- In a walking robot's leg, joins the hip's yaw servo to the knee servo. Yearly need: 300.
- Datum: middle of the yaw servo on its vertical axis; mm.
- Yaw servo: tail to the rear, discs of 20 diameter 18.7 above and below, each with four M3 threads on a 14 circle; the lower disc has a fifth in its middle.
- Knee servo: sideways axis 39.3 below the datum, tail down, the same discs 18.7 to each side; the shin swings 20 degrees to the front and 90 to the rear.
- Noses of both cases reach 14.9 from their axes.
- The leg's flat cable runs down the link's inner side, held by a cable tie 2.5 wide. The same piece serves both legs.
- The yaw servo's holder stands 17.6 behind the axis, 32 wide, ends 20.4 below the datum, and covers the link from 24.3 above the datum. The link turns ±45 degrees.
- It carries 34 N of weight, 2.9 N m from the knee and 4.9 N m from the hip, about the robot's front-to-back axis.

The leg's whole bending load passes through here, so the two crossed forks grow out of one thick front wall, 47.4 mm wide and 7.2 mm thick. Turned by 45 degrees, the link gets 3.5 N m of the hip's torque across the wall and as much along it. That is about 10 MPa if the wall is solid, which PETG bears.

The plates end level with the yaw axis, and only the round lugs go further back. At 45 degrees their corners reach 16.8 mm behind the axis, and the holder begins at 17.6 mm. The knee lugs reach 24.9 mm, but pass at least 3.3 mm under the holder's lower end. The upper lug's top lies 0.6 mm under the holder.

Between the yaw servo's lower disc and the knee axis there is room for a 5 mm lug and the knee servo's nose, no more. The knee lugs' roots are rounded by 2 mm. It is printed front down, so all four lugs rise from the bed.

The model, in FreeCAD:

```python
"""Thigh. A fork on the yaw servo, crossed by the knee's fork."""

import math
import FreeCAD as App
import Part
from FreeCAD import Vector

HORN_D = 20
HORN_FACE = 18.7
BOLT_CIRCLE = 14
M3_CLEAR = 3.3
M3_HEAD_BORE = 6.1
HORN_GRIP = 3
LEAD_IN = 0.6
SWEEP = 15.6  # the radius that a servo's nose needs
LUG_R, LUG_T = 11.5, 5
FORK = HORN_FACE + LUG_T  # the lugs lie on horn and idler; they spring by the 0.2 that a print strays
SEAT_H, SEAT_PLAY, SEAT_ARC = 0.8, 0.2, 100  # the crescent that a horn stops on
TIE_W = 2.5
TIE_T = 0.9
TIE_HALF = 3.2
TIE_BRIDGE = 1.8
TIE_DEPTH = 3.1
TIE_PLAY = 0.25
HIP_YAW_Z = 149.3
KNEE_Z = 110
THIGH_FRONT, THIGH_APRON, THIGH_WAIST, KNEE_ROOT_R, KNEE_RELIEF = 22.8, 11, 14.5, 2, (5, 2)
UPRIGHT_R = 12
X, Y, Z = Vector(1, 0, 0), Vector(0, 1, 0), Vector(0, 0, 1)


def seat(origin, nose, horn):
    """A frame with its x along nose and its z along horn: where a servo or a cable tie lies."""
    return App.Placement(origin, App.Rotation(nose, horn.cross(nose), horn, "ZXY"))


HORN_SPOTS = [(0, 0), (BOLT_CIRCLE / 2, 0), (0, BOLT_CIRCLE / 2), (-BOLT_CIRCLE / 2, 0), (0, -BOLT_CIRCLE / 2)]
THIGH_TIES = [seat(Vector(-s * FORK, -7, 1 - FORK), Z * -1, X * -s) for s in (1, -1)]


def both_sides(*corners):
    """These corners, and their mirror images in u on the way back."""
    return [*corners, *[(-u, v) for u, v in reversed(corners)]]


def polar(radius, angle):
    return Vector(radius * math.cos(angle), radius * math.sin(angle), 0)


def prism(points, sweep):
    """Extrudes the polygon through these points."""
    return Part.Face(Part.makePolygon([*points, points[0]])).extrude(sweep)


def lug(centre, *corners, radius=LUG_R):
    """A round end about centre, with tangents to the first and last of the corners, which run anticlockwise."""
    centre = Vector(*centre, 0)
    corners = [Vector(*c, 0) for c in corners]

    def touch(corner, way):
        arm = corner - centre
        return math.atan2(arm.y, arm.x) + way * math.acos(radius / arm.Length)

    first, last = touch(corners[0], -1), touch(corners[-1], 1)
    middle = last + (first - last) % (2 * math.pi) / 2
    start, top, end = [centre + polar(radius, a) for a in (first, middle, last)]
    sides = Part.makePolygon([start, *corners, end])
    return Part.Face(Part.Wire(sides.Edges + [Part.Arc(end, top, start).toShape()]))


def tie_slots(at):
    """Two slits with a tunnel between them, which a cable tie is threaded through"""
    inner, outer = TIE_HALF - 0.1, TIE_HALF + TIE_T + TIE_PLAY
    half = TIE_W / 2 + TIE_PLAY
    profile = both_sides((outer, -TIE_DEPTH), (outer, 0), (inner, 0), (inner, -TIE_BRIDGE))
    slots = prism([Vector(-half, u, v) for u, v in profile], X * (2 * half))
    return slots.transformed(at.toMatrix())


def horn_crescents(at):
    """On both lugs of a fork whose root lies toward +x: the crescent that the horn stops on."""
    inner, outer = HORN_D / 2 + SEAT_PLAY, LUG_R - 0.1
    half = math.radians(SEAT_ARC / 2)
    crescent = Part.Face(Part.Wire([
        Part.Arc(polar(outer, -half), polar(outer, 0), polar(outer, half)).toShape(),
        Part.LineSegment(polar(outer, half), polar(inner, half)).toShape(),
        Part.Arc(polar(inner, half), polar(inner, 0), polar(inner, -half)).toShape(),
        Part.LineSegment(polar(inner, -half), polar(outer, -half)).toShape(),
    ]))
    solid = crescent.extrude(Z * (SEAT_H + 0.5))
    return [solid.translated(Z * z).transformed(at.toMatrix()) for z in (HORN_FACE - SEAT_H, -HORN_FACE - 0.5)]


def horn_cuts(at):
    """In both lugs of a fork whose root lies toward +x: a lead-in, and the counterbored screw holes."""
    cuts = []
    for side in (1, -1):
        floor = HORN_FACE + HORN_GRIP
        ramp = [
            Vector(-HORN_D / 2 - SEAT_PLAY, -HORN_D / 2, side * HORN_FACE),
            Vector(-UPRIGHT_R - 0.2, -HORN_D / 2, side * HORN_FACE),
            Vector(-UPRIGHT_R - 0.2, -HORN_D / 2, side * (HORN_FACE + LEAD_IN)),
        ]
        cuts.append(prism(ramp, Y * HORN_D))
        for x, y in HORN_SPOTS:
            cuts.append(Part.makeCylinder(M3_CLEAR / 2, LUG_T, Vector(x, y, side * HORN_FACE), Z * side))
            cuts.append(Part.makeCylinder(M3_HEAD_BORE / 2, LUG_T, Vector(x, y, side * floor), Z * side))
    return [c.transformed(at.toMatrix()) for c in cuts]


def fork_lugs(at, face):
    solid = face.extrude(Z * LUG_T)
    return [solid.translated(Z * z).transformed(at.toMatrix()) for z in (HORN_FACE, -FORK)]


def knee_root(side):
    """Rounds the root of one of the knee's lugs."""
    r = KNEE_ROOT_R
    corner = Vector(side * HORN_FACE, -THIGH_FRONT, -FORK)
    along, down = corner - X * (side * r), corner - Z * r
    middle = corner + Vector(-side, 0, -1) * (r * (1 - math.sqrt(0.5)))
    profile = Part.Wire([
        Part.LineSegment(along, corner).toShape(),
        Part.LineSegment(corner, down).toShape(),
        Part.Arc(down, middle, along).toShape(),
    ])
    return Part.Face(profile).extrude(Y * THIGH_FRONT)


knee = KNEE_Z - HIP_YAW_Z
hip_horn = seat(Vector(0, 0, 0), Y * -1, Z * -1)
knee_horn = seat(Vector(0, 0, knee), Z, X)

flange = lug((0, 0), *both_sides((-THIGH_WAIST, 0), (-FORK, 0), (-FORK, -THIGH_FRONT)))
knee_lug = lug((0, knee), (0, -FORK), (-THIGH_FRONT, -FORK), (-THIGH_FRONT, knee + THIGH_APRON))  # drawn in (y, z)

body = Part.makeBox(2 * FORK, THIGH_FRONT - SWEEP, 2 * FORK, Vector(-FORK, -THIGH_FRONT, -FORK))
body = body.multiFuse([
    *fork_lugs(App.Placement(), flange),
    *fork_lugs(seat(Vector(0, 0, 0), Y, X), knee_lug),
    knee_root(1),
    knee_root(-1),
    *horn_crescents(hip_horn),
    *horn_crescents(knee_horn),
]).removeSplitter()

relief = prism([
    Vector(-HORN_FACE, LUG_R - KNEE_RELIEF[0], -FORK),
    Vector(-HORN_FACE, LUG_R, -FORK),
    Vector(-HORN_FACE, LUG_R, KNEE_RELIEF[1] - FORK),
], X * (2 * HORN_FACE))

result = body.cut([
    relief,
    *horn_cuts(hip_horn),
    *horn_cuts(knee_horn),
    *[tie_slots(at) for at in THIGH_TIES],
]).removeSplitter()
Part.show(result)
```
